Our robot arm rides on a linear track and has to stand 58 mm above the track's carriage. Please design the piece between them.

- Below: the carriage's flat top, with four M5 threads, 9.9 mm deep, on an 86 mm bolt circle at 45 degrees to the track.
- Above: the arm's round base, 104 mm in diameter, with four M5 threads, 12 mm deep, on the same circle but in line with the track and square to it.

All eight screws must be reachable from the side once the arm is in place.

The arm weighs 11 kg and carries 3 kg at a reach of 720 mm. With its own weight taken at half that reach, the moment is 39 + 21 = 60 N m. Allow 1.75 times for acceleration, so 105 N m, in any direction. Tilt here shows up at the gripper, so make it stiff. It is wiped with 70% ethanol. Forty are needed a year.

Both interfaces are round and the moment can come from any side, so I turn the pedestal from solid 6061-T6 bar and anodise it. Forty a year wouldn't pay for a casting pattern.

It is a spool: two flanges of 104 mm, the size of the arm's base, on a waist of 54 mm. The 42 mm between the flanges lets an M5 x 16 hexagon screw in from the side. From the waist to each screw's centre there is 16 mm, enough for a spanner.

The flanges are 8 mm thick, so the screws enter the threads by 8 mm and don't touch bottom in the 9.9 mm holes.

The waist stays solid, because boring it would cost time and stiffness. It bends by 105,000 x 42 / (69,000 x 417,000) = 0.00015 rad, or 0.11 mm at full reach; the flanges add some. They are stressed most: one screw can pull 105,000 / 86 = 1,221 N, 16 mm from the waist, or 46 MPa over a 40 mm width.

The model, in CadQuery:

```python
"""Pedestal."""

import cadquery as cq

PEDESTAL_H, PEDESTAL_D, PEDESTAL_WAIST, PEDESTAL_FLANGE, PEDESTAL_PCD = 58, 104, 54, 8, 86


def flange(z, start):
    return (
        cq.Workplane("XY", origin=(0, 0, z))
        .circle(PEDESTAL_D / 2)
        .extrude(PEDESTAL_FLANGE)
        .faces(">Z")
        .workplane()
        .polarArray(PEDESTAL_PCD / 2, start, 360, 4)
        .hole(5.5)
    )


top = PEDESTAL_H - PEDESTAL_FLANGE
waist = (
    cq.Workplane("XY", origin=(0, 0, PEDESTAL_FLANGE))
    .circle(PEDESTAL_WAIST / 2)
    .extrude(top - PEDESTAL_FLANGE)
)

result = flange(0, 45).union(waist).union(flange(top, 0))
```
